- Job: hold a camera and its light near the top of a swimming robot's stern, both looking to port and 36° down.
- Datum: robot's centreline and tank floor (z); the part stands across the hull.
- Ahead of it: a curved bar, 20 mm thick, with M5 screws coming aft through it, 5 mm out of its rear face, at 48 mm either side of the centreline, z 438.
- Behind it: the camera's saddle, with M5 threads at 81 mm to port, z 387, and 107 mm, z 368. The light's saddle has them at 38 mm, z 346, and 52 mm, z 335.
- Above it: a strap along the centreline, underside at z 447. The hull's round has a radius of 250 mm about z 205.
- Load: about 1 kg in all, in any direction, as the robot also hangs by its nose.
- Fuel or water; 12 a year. Against static, the plate, camera and light must be earthed to the bar through their screws.

All the faces it joins are parallel, so a flat plate does the job: 6 mm 6061-T6, cut by laser and anodised. The coat insulates, so the two threads are masked from it, and so are the seats of the four saddle screws' heads, 10 mm across on the front face: camera and light are earthed through them.

The two screws from the bar arrive from ahead, so their holes are tapped in the plate and no nuts are needed behind the camera. The four saddle holes are plain, 5.5 mm, because those screws pass aft into threads in the saddles. Each pair lies on a line dipping 36°, which aims camera and light without any wedge.

The outline starts as a strip 124 mm wide under the strap, with its top edge at z 446, 1 mm clear. From there it runs down, mainly to port, round the two saddles. Its corners are rounded by 6 mm, and there is one window between the bar's screws and the light.

About 10 N acts on it, so 6 mm is chosen for thread length and stiffness, not strength.

The part in FreeCAD (millimetres):

```python
"""Camera plate, drawn flat: x runs to starboard from the centreline, y is the height z above the tank floor, and the thickness runs aft.

Places with three numbers are in the robot's own axes: x aft, y to starboard, z up.
"""

import FreeCAD as App
import Part
from FreeCAD import Vector
from math import cos, radians, sin, tan

PLATE = 6
CLEAR = {3: 3.4, 4: 4.5, 5: 5.5, 6: 6.6, 8: 9, 10: 11, 12: 13}
TOP_BOW_SCREWS = [(-48, 438), (48, 438)]
SADDLES = {"Saddle": (8, 40), "Small saddle": (7, 25)}  # screw places along the saddle's axis
STERN_CAMERA, STERN_LIGHT, CAMERA_DIP = Vector(1454, -75, 392), Vector(1441, -32, 350), 36


def outline(corners, r):
    """A closed polygon whose corners are rounded by r."""
    points, ends, edges = [Vector(x, y, 0) for x, y in corners], [], []
    for k, p in enumerate(points):
        a = (points[k - 1] - p).normalize()
        b = (points[(k + 1) % len(points)] - p).normalize()
        half = a.getAngle(b) / 2
        back = r / tan(half)
        middle = p + (a + b).normalize() * (r / sin(half) - r)
        ends.append((p + a * back, middle, p + b * back))
    for (start, middle, end), following in zip(ends, [*ends[1:], ends[0]]):
        edges.append(Part.Arc(start, middle, end).toShape())
        edges.append(Part.LineSegment(end, following[0]).toShape())
    return Part.Face(Part.Wire(edges))


def holes(d, points):
    """Drills through the plate."""
    return [Part.makeCylinder(d / 2, PLATE + 2, Vector(x, y, -1)) for x, y in points]


DIP = Vector(0, -cos(radians(CAMERA_DIP)), -sin(radians(CAMERA_DIP)))
MOUNTS = {
    "stern camera": ("Saddle", STERN_CAMERA),
    "stern light": ("Small saddle", STERN_LIGHT),
}


def saddle_screws(mount):
    saddle, origin = MOUNTS[mount]
    return [origin + DIP * z for z in SADDLES[saddle]]


def saddle_holes():
    return [(p.y, p.z) for mount in MOUNTS for p in saddle_screws(mount)]


plate = outline([(-62, 446), (-118, 410), (-132, 362), (-72, 306), (-20, 326), (10, 400), (62, 426), (62, 446)], 6).extrude(Vector(0, 0, PLATE))
window = outline([(-44, 384), (-14, 384), (-4, 424), (-44, 420)], 6).extrude(Vector(0, 0, PLATE + 2))
window.translate(Vector(0, 0, -1))

result = plate.cut([window, *holes(5, TOP_BOW_SCREWS), *holes(CLEAR[5], saddle_holes())])
Part.show(result)
```
